Where a robot's cable hose passes the elbow, something must hold its clamp off the forearm's side. Datum: midway between two M10 threads, 50 mm apart on a level line in the forearm's upright outer face; x runs toward the wrist.

The clamp is a standard pair of halves for a 63.5 mm hose, 121 × 30 mm at its foot and 93 mm high. Two M6 × 100 screws, 94 mm apart, go through it from above. Its foot is level, 40 mm below the datum, with its middle 92 mm out from the face and at x −8. The hose runs level there and, going toward the forearm, heads 52° off the face's normal toward the wrist. Then it climbs: its middle passes 72 mm toward the wrist from the datum, 28 mm above it and 40 mm out from the face.

Allow 500 N on the hose in any direction. It works in dust and wash water. 150 a year.

A level seat beside an upright face is an angle, so I laser-cut S235 sheet and bend it once. The shelf reaches 150 mm out and the leg stands 85 mm high, both 110 mm wide, which carries the clamp's foot, set at 52°, but for about half a millimetre at one corner.

Thickness comes from the clamp's screws. They stick out 7 mm below the clamp, and 8 mm of steel takes all of it in a tapped hole, with no nuts to hold from below. Strength follows: 500 N × 105 mm, from the bend to the hose's middle, on a section of 110 × 8 mm gives 45 MPa.

The bend has a 10 mm inner radius. The leg points upward, so its two 11 mm holes stay in reach above the shelf. Free corners are rounded by 12 mm, because the hose moves near them. Straight on from the clamp it would run 4 mm into the leg's upright end on the wrist side; on its climb it clears that end by only about 4 mm, so it must be laid to bend away as soon as it leaves the clamp. The bracket is painted.

The part in OpenSCAD (millimetres):

```openscad
// Hose bracket. The origin lies in the forearm's face, level with the shelf's underside and 48 mm below the datum; x runs toward the wrist, z up, and the shelf reaches toward -y.

$fn = 96;
eps = 0.1;

CLEARANCE_M10 = 11;  // ISO 273 medium
CLAMP_THREAD = 6;

CLAMP_SPOTS = [[-47, 0], [47, 0]];
BRACKET_SPOTS = [[355, 110], [405, 110]];
BRACKET_THICK = 8;
BRACKET_RADIUS = 10;
BRACKET_WIDTH = 110;
BRACKET_LEG = 85;
BRACKET_REACH = 150;
BRACKET_CORNER = 12;
BRACKET_X = 380;  // the origin's place in the forearm's own coordinates, which BRACKET_SPOTS use too
BRACKET_Z = 62;

function arc(centre, r, from, to, steps = 24) =
    [for (i = [0:steps]) let (a = from + (to - from) * i / steps) centre + r * [cos(a), sin(a)]];

// What a rounding of radius r takes off a corner; the arc's centre is the origin.
module corner_waste(r) {
    difference() {
        square(r + 1);
        circle(r);
    }
}

module bracket_body() {
    t = BRACKET_THICK;
    r = BRACKET_RADIUS;
    bend = [-r - t, r + t];
    profile = concat(
        [[-BRACKET_REACH, 0]],
        arc(bend, r + t, -90, 0),
        [[0, BRACKET_LEG], [-t, BRACKET_LEG]],
        arc(bend, r, 0, -90),
        [[-BRACKET_REACH, t]]
    );
    rotate([90, 0, 90])
        linear_extrude(BRACKET_WIDTH, center = true)
            polygon(profile);
}

module corner_cutters() {
    x = BRACKET_WIDTH / 2 - BRACKET_CORNER;
    for (side = [0, 1]) mirror([side, 0, 0]) {
        // shelf's free end
        translate([x, BRACKET_CORNER - BRACKET_REACH, -eps])
            linear_extrude(BRACKET_THICK + 2 * eps)
                mirror([0, 1]) corner_waste(BRACKET_CORNER);
        // top of the leg
        translate([x, eps, BRACKET_LEG - BRACKET_CORNER])
            rotate([90, 0, 0])
                linear_extrude(BRACKET_THICK + 2 * eps)
                    corner_waste(BRACKET_CORNER);
    }
}

module clamp_holes() {
    translate([-8, -92, -eps])
        rotate([0, 0, -52])
            for (p = CLAMP_SPOTS)
                translate(p) cylinder(d = CLAMP_THREAD, h = BRACKET_THICK + 2 * eps);
}

module bracket_holes() {
    for (p = BRACKET_SPOTS)
        translate([p[0] - BRACKET_X, eps, p[1] - BRACKET_Z])
            rotate([90, 0, 0])
                cylinder(d = CLEARANCE_M10, h = BRACKET_THICK + 2 * eps);
}

module hose_bracket() {
    difference() {
        bracket_body();
        corner_cutters();
        clamp_holes();
        bracket_holes();
    }
}

hose_bracket();
```
